A tilting drum protects the camera of a tunnel robot from water. This is its front half; 100 a year.

- Datum: the drum's middle on the tilt axis; x along that axis, y to the rear, z up.
- The rear half meets it at y = 0, with four screws at x = ±22, z = ±26.5 and a locating lip inside the wall, which also holds the seam's sealant.
- The rear half has a pressure vent in its end at x = -29: a 2 mm hole at y = 11, z = -13 with a membrane inside, and a groove 4 mm wide outside, from the hole down to the drum's edge.
- Camera: 28 mm wide and 26 mm high. Its plate's front is at y = -10, with four screws at x = ±16.2, z = ±10. A 14 mm lens barrel points forward.
- Memory card: the camera's card holder, 15 × 3 mm, stands at x = 0, y = 0 and reaches up to z = 26.8. The card is changed from above, through a well with a silicone cap; a foam gasket round the holder shuts the well off from the drum.
- Lens window: its frame has a 14.4 mm spigot and seats at y = -29.5.
- A rangefinder behind a 14 × 7 mm window looks out at z = -15.
- Pivots of 10 mm enter both ends, with O-rings, 10 × 2, from x = ±25.1 to ±27.8. The one at +x drives with 0.39 N m through a 5 mm flat tongue, held by a screw at x = 21.6. The one at -x is held by its neck, 8.4 mm thick from x = -22 to -24.15, with 0.3 mm of play on each side.
- Room: x = ±29.5, and a radius of 38 mm in the middle, 31 mm at the ends.
- The closed drum must be testable for leaks.

Lens seat, camera posts, pivot hubs and O-ring grooves all have to line up in one small shell, so I print them as one piece in PA12 powder. Sintered nylon can be porous, so each closed drum is tested for leaks.

The drum has a radius of 28 mm and a length of 58 mm, which leaves 0.5 mm at each end. The wall is 1.8 mm. A flat face at y = -29.5 carries the lens window's frame in a 14.6 mm hole, and a 9 × 4 mm slot below it serves the rangefinder.

Splitting the drum through the tilt axis lets it close round pivots that are already in their bearings. Each hub has half of a 13 mm groove, which squeezes the 2 mm O-ring by about a quarter. At +x the tongue lies on a flat floor, and its screw bites into solid material behind.

A small boss beside the lens has a screw hole through the wall: the port for the leak test, shut afterwards by a sealing screw. With its vent open every drum would seem to leak, so a strip of tape is laid in the vent's groove before the halves close, with one end hanging out. Only the last 4 mm, over the hole, stick; the rest of its glue is covered with paper. Stuck all along, the strip could tear when pulled and leave the vent shut, and it would hide pores in the groove's thin floor. The test draws a slight vacuum, which holds the strip down; then the strip is pulled out.

The part in CadQuery (millimetres):

```python
"""Drum front."""

import math
import cadquery as cq

PLAY = 0.3  # between printed pieces
TAP_PILOT = 1.7  # for 2.2 mm screws in nylon
TAP_HEAD = 4.7
TILT_BEARING = (10, 15, 4, 11.6)  # F6700, sealed
TILT_SEAL = (10, 2, 13, 25.1, 27.8)  # between pivot and drum, which turn together: bore, cord, groove diameter, from, to
PIVOT_X = (19, 22, 24.15)  # inner end, neck from, to
PIVOT_NECK = 8.4
PIVOT_TONGUE = (5, 21.6)  # of the driven pivot: across its flats, and the place of the screw that clamps it to the drum
DRUM_R = 28
DRUM_X = 29
DRUM_WALL = 1.8
PAD_EDGE_R = 1
DRUM_BLEND = 1.5  # round the foot of the face and the pads
DRUM_HUB_R = 9.5
FACE_Y = 29.5
FACE_W = 22
FACE_DROP = 22
FACE_EDGE = 0.8
LENS_BLEND = (14.5, 6)  # a cone from the face down to the drum: radius at its foot, height
PORT = (24, 8, 6.6, 1.2)  # the drum is tested for leaks here, and a sealing screw shuts it: x, degrees below the lens, boss diameter and height
BEZEL = (16.5, 14.4, 10.5, 2)  # outside, spigot, opening, height
RANGE_Z = -15
RANGE_SLOT = (9, 4)
RANGEFINDER = (14, 7, 8)
TOP_PAD = (33, 22, 31)
CARD_STEPS = [(28, 14, 0.6), (23, 7.6, 3.6), (17, 4, 10)]  # length, width, depth
CARD_BEAD = (0.4, 1.3)  # at each end of the cap, in a groove: height, width
CARD_HOLDER = (15, 3)
CARD_COLLAR = (24, 12, 21)  # round it, inside the drum: length, width, its underside
CARD_GASKET = (3, 2.1, 3, 22.2)  # foam that shuts the card's well off from the drum: width, width as squeezed, thickness, its underside
CHIN_PAD = (23, 14, 32)
HUMP = (36, 32, 33)  # the camera's heat sink
HUMP_SEAT = (22, 2)  # y of its flat on the drum, and the wall under it
DRUM_SCREWS = [(x, z) for x in (-22, 22) for z in (-26.5, 26.5)]
DRUM_LUG = (3.3, 9, 3)  # radius, length in front and behind the seam
CAMERA_Y = -10
CAMERA_SCREWS = [(x, z) for x in (-16.2, 16.2) for z in (-10, 10)]


def polar(r, angle):
    return r * math.cos(math.radians(angle)), r * math.sin(math.radians(angle))


def port_plane():
    """On the face of the drum's port; z points out."""
    c, s = polar(1, PORT[1])
    return cq.Plane((PORT[0], -c * (DRUM_R + PORT[3]), -s * (DRUM_R + PORT[3])), (1, 0, 0), (0, -c, -s))


def drum_shell():
    """Both halves of the drum in one."""
    idle, driven = ends = [cq.Workplane(cq.Plane((0, 0, 0), (0, 0, 1), (s, 0, 0))) for s in (-1, 1)]
    bore, groove, (low, top) = TILT_BEARING[0] / 2 + 0.1, TILT_SEAL[2] / 2, TILT_SEAL[3:]

    shell = (
        cq.Workplane("YZ", origin=(-DRUM_X, 0, 0))
        .circle(DRUM_R)
        .extrude(2 * DRUM_X)
        .edges("%CIRCLE")
        .chamfer(0.8)
    )

    # the keyhole face round lens and rangefinder
    jaw = (
        cq.Sketch()
        .push([(0, -FACE_DROP / 2)])
        .rect(FACE_W - 1, FACE_DROP)
        .reset()
        .vertices()
        .fillet(2.5)
    )
    shell = (
        shell.union(cq.Workplane("XZ").placeSketch(jaw).extrude(FACE_Y + DRUM_BLEND))
        .edges(cq.selectors.BoxSelector((-FACE_W / 2, -FACE_Y, -FACE_DROP - 1), (FACE_W / 2, -1, 1)))
        .edges("not |Y")
        .fillet(DRUM_BLEND)
    )
    for (length, width, height), side in ((TOP_PAD, 1), (CHIN_PAD, -1)):
        pad = cq.Workplane("XY").rect(length, width).extrude(side * height).edges().fillet(PAD_EDGE_R)
        foot = cq.selectors.BoxSelector(
            (-length / 2 - 0.1, -width / 2 - 0.1, side * (DRUM_R - 3)),
            (length / 2 + 0.1, width / 2 + 0.1, side * (DRUM_R + 0.1)),
        )
        shell = shell.union(pad).edges(foot).edges("not |Z").fillet(DRUM_BLEND)
    shell = shell.cut(
        cq.Workplane("XZ", origin=(0, FACE_EDGE - FACE_Y, 0)).rect(2 * DRUM_R, 2 * DRUM_R).extrude(10)
    )
    face = (
        cq.Workplane("XZ")
        .placeSketch(jaw)
        .extrude(FACE_Y)
        .union(cq.Workplane("XZ").circle(FACE_W / 2).extrude(FACE_Y))
        .faces("<Y")
        .edges()
        .chamfer(FACE_EDGE)
    )
    lens_blend = cq.Solid.makeCone(
        LENS_BLEND[0],
        FACE_W / 2 - 0.2,
        LENS_BLEND[1],
        cq.Vector(0, LENS_BLEND[1] - (FACE_Y - 0.4), 0),
        cq.Vector(0, -1, 0),
    )
    lugs = (
        cq.Workplane("XZ", origin=(0, DRUM_LUG[2], 0))
        .pushPoints(DRUM_SCREWS)
        .circle(DRUM_LUG[0])
        .extrude(DRUM_LUG[1] + DRUM_LUG[2])
    )
    shell = shell.union(face).union(cq.Workplane(obj=lens_blend)).union(lugs)

    cavity = (
        cq.Workplane("YZ", origin=(DRUM_WALL - DRUM_X, 0, 0))
        .circle(DRUM_R - DRUM_WALL)
        .extrude(2 * (DRUM_X - DRUM_WALL))
        .cut(
            cq.Workplane("XY")
            .box(HUMP[0] + 2 * DRUM_WALL, DRUM_R, 2 * DRUM_R, centered=(True, False, True))
            .translate((0, HUMP_SEAT[0] - HUMP_SEAT[1], 0))
        )
        .cut(cq.Workplane(port_plane()).circle(PORT[2] / 2).extrude(-8))
    )
    for end in ends:
        cavity = cavity.cut(end.workplane(offset=PIVOT_X[0]).circle(DRUM_HUB_R).extrude(10))
    cavity = (
        cavity.cut(
            cq.Workplane("XZ", origin=(0, DRUM_LUG[2] + 15, 0))
            .pushPoints(DRUM_SCREWS)
            .circle(DRUM_LUG[0] + 0.3)
            .extrude(DRUM_LUG[1] + DRUM_LUG[2] + 15)
        )
        .cut(cq.Workplane("XZ", origin=(0, CAMERA_Y, 0)).pushPoints(CAMERA_SCREWS).circle(2.6).extrude(20))
        .cut(cq.Workplane("XY", origin=(0, 0, CARD_COLLAR[2])).rect(*CARD_COLLAR[:2]).extrude(DRUM_R))
    )
    shell = shell.cut(cavity)

    for end in (driven, idle):
        shell = shell.cut(
            end.workplane(offset=PIVOT_X[2] - PLAY).circle(bore).extrude(DRUM_X - PIVOT_X[2] + PLAY)
        ).cut(end.workplane(offset=low).circle(groove).extrude(top - low))
    neck = idle.workplane(offset=PIVOT_X[0])
    shell = shell.cut(neck.circle(bore).extrude(PIVOT_X[1] - PIVOT_X[0] + PLAY))
    neck = idle.workplane(offset=PIVOT_X[0])
    shell = shell.cut(neck.circle(PIVOT_NECK / 2 + 0.1).extrude(10))
    # the tongue lies on the floor of this pocket
    shell = shell.cut(
        cq.Workplane("XY")
        .box(PIVOT_X[2] - PIVOT_X[0] - PLAY, PIVOT_TONGUE[0] + 2.5, 2 * bore, centered=(False, False, True))
        .translate((PIVOT_X[0], -PIVOT_TONGUE[0] / 2, 0))
    )

    for length, width, depth in CARD_STEPS:
        shell = shell.cut(cq.Workplane("XY", origin=(0, 0, TOP_PAD[2])).rect(length, width).extrude(-depth))
    return shell.cut(
        cq.Workplane("XY", origin=(0, 0, TOP_PAD[2] - CARD_STEPS[1][2]))
        .rect(CARD_STEPS[1][0] + 4 * CARD_BEAD[0], CARD_STEPS[1][1])
        .extrude(CARD_BEAD[1])
    ).cut(
        cq.Workplane("XY", origin=(0, 0, CARD_GASKET[3]))
        .rect(*[side + 2 * CARD_GASKET[1] for side in CARD_HOLDER])
        .extrude(CARD_GASKET[2])
    )


half = (
    drum_shell()
    .cut(cq.Workplane("XZ").rect(4 * DRUM_R, 4 * DRUM_R).extrude(-2 * DRUM_R))
    .cut(cq.Workplane("XZ", origin=(0, -FACE_Y, 0)).circle(BEZEL[1] / 2 + 0.1).extrude(-6))
    .cut(
        cq.Workplane("XZ", origin=(0, DRUM_WALL - FACE_Y, RANGE_Z))
        .rect(RANGEFINDER[0] + PLAY, RANGEFINDER[1] + PLAY)
        .extrude(-15)
    )
    .cut(cq.Workplane("XZ", origin=(0, -FACE_Y, RANGE_Z)).slot2D(*RANGE_SLOT).extrude(-DRUM_WALL))
    .cut(cq.Workplane("XZ").pushPoints(DRUM_SCREWS).circle(TAP_PILOT / 2).extrude(7.5))
    .cut(cq.Workplane("XZ", origin=(0, CAMERA_Y, 0)).pushPoints(CAMERA_SCREWS).circle(TAP_PILOT / 2).extrude(6))
    .cut(
        cq.Workplane("XZ", origin=(PIVOT_TONGUE[1], -PIVOT_TONGUE[0] / 2, 0))
        .circle(TAP_PILOT / 2)
        .extrude(5.5)
    )
    .union(cq.Workplane(port_plane()).circle(PORT[2] / 2).extrude(-(PORT[3] + 1)))
    .copyWorkplane(cq.Workplane(port_plane()))
    .pushPoints([(0, 0)])
    .cboreHole(TAP_PILOT, TAP_HEAD, PORT[3], 9)
)

result = half
```
